We need a cover for the sandpit under a garden playhouse, to keep out rain, leaves and cats. It lies on a flat wooden rim 158 mm above the ground. Measured from the centre of the frame, the sand opening reaches 823 mm to each side and 899 mm to front and rear. The rim carries on outward to 899 mm and 999 mm.

Six posts pass up through the rim. Four are 76 mm square, with their outer faces at 875 mm to the sides and 975 mm to front and rear. Two are 50 mm thick and 76 mm long, with their outer faces also at 875 mm and their middles 176 mm forward of centre. A child must be able to take the cover off and put it back with the posts in place. It lives outdoors all year. 3,000 a year.

The cover has to come off around fixed posts, so every cut-out must be open at the edge; a closed hole could never be lifted away. I make it one flat sheet of coated fabric, 1 mm thick, which folds and sheds water. A rigid lid of this size would be awkward for a child to move between the posts.

The sheet is 1750 x 1950 mm, out to the posts' outer faces. It overlaps the rim by 52 mm at the sides and 76 mm at front and rear. The corners are notched 78 mm square. The side notches are 52 mm deep and 80 mm long. That leaves 2 mm beside each post, enough to drop in without a wide gap for leaves.

Lying loose, the sheet would blow away. At about 1.3 kg/m² it weighs 4.6 kg with its hem and ties, or 45 N, and a wind of 5 m/s can lift its 3.4 m² with 51 N. So it has six ties, one drawn tight round each post. They are short hook-and-loop straps, 20 mm wide and 400 mm long, sewn on by the middle, which a child can open and which leave no loose cord. A 76 mm post takes 304 mm of the strap, and the way to it from the seam up to 36 mm, which leaves 60 mm to lap. The program draws the ties open and flat. They are sewn through a 20 mm hem, which is folded under and welded. At the notches' eight inner corners the fold must be slit, so a patch is welded in there.

The outline, with 20 mm more all round for the hem, and nine drain holes are cut from the roll by a computer-guided knife, which needs no tool made for it. A laser would drive toxic hydrogen chloride out of a PVC coating. Without a prop the middle would sag, and rain could pool there. A few centimetres of water can drown a small child, so I pack a plastic sand bucket, 160 mm tall, with each cover. Upturned under the middle, on sand 100 mm deep, it holds the sheet about 100 mm above the rim; where the sand is shallower, it stands on a heap. The sheet then slopes outward at 6 to 7°, and each side draws in by only 6 mm of its 52 mm overlap. The bucket is a bought piece of its own, so the program doesn't draw it.

A child may forget the bucket, and the sheet can still sag between bucket and rim. That is what the drain holes are for: one in the middle and eight around it, each 20 mm wide. Without the bucket, a cloudburst of 50 mm an hour brings 2.8 litres a minute to the middle, and one hole that hangs clear of the sand passes 5 litres a minute under 10 mm of water. The price is some wet sand: under 4% of the rain where the sheet slopes, but whatever gathers where it sags. Leaves can block the holes, so an adult must keep them clear. Sand can block them too: at 100 mm deep it lies only 58 mm below the rim, and a sheet that sags onto it may drain far more slowly. So after rain an adult must also tip off any water that stands, and put the bucket back.

CAD program (FreeCAD, mm):

```python
"""Cover. The origin is at the centre of the frame, on top of the rim, 158 mm above the ground; the front is towards -Y."""

import FreeCAD as App
import Part
from FreeCAD import Vector

HALF_W, HALF_D = 875, 975  # to the posts' outer faces
POST = 76
POST_THIN = 50
MID_Y = -176
COVER_T = 1
COVER_GAP = 2
HEM_W = 20  # folded under and welded
TIE_W, TIE_L, TIE_T = 20, 400, 2  # hook-and-loop straps, sewn on by the middle
DRAIN_D, DRAIN_X, DRAIN_Y = 20, 560, 620  # holes that keep water from standing


def block(x, y, z, width, depth, height):
    """A box centred on x and y, standing on z."""
    return Part.makeBox(width, depth, height, Vector(x - width / 2, y - depth / 2, z))


def outline(inset, thickness):
    """The sheet's outline, drawn in by inset from every edge."""
    gap = COVER_GAP + inset
    sheet = block(0, 0, 0, 2 * (HALF_W - inset), 2 * (HALF_D - inset), thickness)
    notches = []
    for x in (-HALF_W, HALF_W):
        for y in (-HALF_D, HALF_D):
            notches.append(block(x, y, 0, 2 * (POST + gap), 2 * (POST + gap), thickness))
        notches.append(block(x, MID_Y, 0, 2 * (POST_THIN + gap), POST + 2 * gap, thickness))
    return sheet.cut(notches)


posts = [(POST, POST / 2 - HALF_D), (POST_THIN, MID_Y), (POST, HALF_D - POST / 2)]  # thickness, middle
ties = [  # open and flat, beside the posts' inner faces
    block(s * (HALF_W - t - COVER_GAP - TIE_W / 2), y, 2 * COVER_T, TIE_W, TIE_L, TIE_T)
    for s in (-1, 1)
    for t, y in posts
]
drains = [
    Part.makeCylinder(DRAIN_D / 2, 2 * COVER_T, Vector(i * DRAIN_X, j * DRAIN_Y, 0))
    for i in (-1, 0, 1)
    for j in (-1, 0, 1)
]

# Two layers at the hem, one inside it
result = outline(0, 2 * COVER_T).cut(outline(HEM_W, COVER_T)).cut(drains).fuse(ties).removeSplitter()
Part.show(result)
```
